A robot's cabinet stands on a sheet deck, and at each end a cross member ties the cabinet's frame to it. The two side members of the frame are 30 x 30 mm slotted profile with inner faces 390 mm apart; M8 screws come through them on their centreline.

From the cross member's middle, the deck offers M8 nuts at ±110 and ±160 mm. The rear deck edge also has two 8 mm dowels at ±135 mm; the front edge has none, but both members should be interchangeable. The loaded cabinet weighs about 85 kg, and someone may drag it with 200 N at 613 mm above the deck; the two members are 690 mm apart. We need 600 a year.

Dragging adds only 200 × 613 / 690 = 178 N to half the cabinet's weight, so joints decide this part more than strength. I saw it from the same 30 x 30 slotted profile as its neighbours, in 6063-T6, 390 mm long. The core is tapped M8, 18 mm deep, at both ends for the side members' screws.

Four 9 mm holes take the deck screws. Each has a 14 mm counterbore, 9 mm deep, down to the slot's floor: the head bears on the core instead of the thin slot lips, and an 8 mm cap head ends 1 mm below the top face.

The dowel holes are 8.3 mm, so the frame drops over both pins without binding and is still placed within a few tenths. Both members get them; the front one leaves them empty, and there is one part to stock.

CAD program (CadQuery, mm):

```python
"""End rail, drawn along z from its middle; +x is up, away from the deck."""

import cadquery as cq

DOWEL_X = (-135, 135)
BAR, SLOT_LIP, SLOT_FLOOR, CORE_D = 30, 2.1, 6, 6.8  # 30 x 30 profile, slot 8
FRAME_X = 210
CROSS_RAIL = 2 * FRAME_X - BAR
FRAME_BOLTS, FRAME_THREAD, FRAME_COUNTERBORE = (-160, -110, 110, 160), 18, 14
CLEAR_M8 = 9
DOWEL_SLIP = 8.3
VOID_MIN, VOID_MAX = 10, 13.2


def profile_points():
    """Outline of the 30 x 30 profile with four 8 mm slots."""
    face, lip = BAR / 2, BAR / 2 - SLOT_LIP
    half = [(face, 1 - face), (face, -4.1), (lip, -4.1), (lip, -8.25), (10.3, -8.25), (SLOT_FLOOR, -4.2)]
    side = [*half, *[(x, -y) for x, y in half[::-1]]]
    return [(x * c - y * s, x * s + y * c) for c, s in ((1, 0), (0, 1), (-1, 0), (0, -1)) for x, y in side]


rail = (
    cq.Workplane("XY")
    .polyline(profile_points())
    .close()
    .moveTo(0, 0)
    .circle(CORE_D / 2)
    .rarray(VOID_MIN + VOID_MAX, VOID_MIN + VOID_MAX, 2, 2)
    .rect(VOID_MAX - VOID_MIN, VOID_MAX - VOID_MIN)
    .extrude(CROSS_RAIL / 2, both=True)
)

# tapped ends
for end in (">Z", "<Z"):
    rail = rail.faces(end).workplane(origin=(0, 0, 0)).hole(8, FRAME_THREAD)

top = cq.Workplane("YZ", origin=(BAR / 2, 0, 0))
rail = (
    rail.copyWorkplane(top)
    .pushPoints([(0, z) for z in FRAME_BOLTS])
    .cboreHole(CLEAR_M8, FRAME_COUNTERBORE, BAR / 2 - SLOT_FLOOR)
    .copyWorkplane(top)
    .pushPoints([(0, z) for z in DOWEL_X])
    .hole(DOWEL_SLIP)  # for the deck's dowels
)

result = rail
```
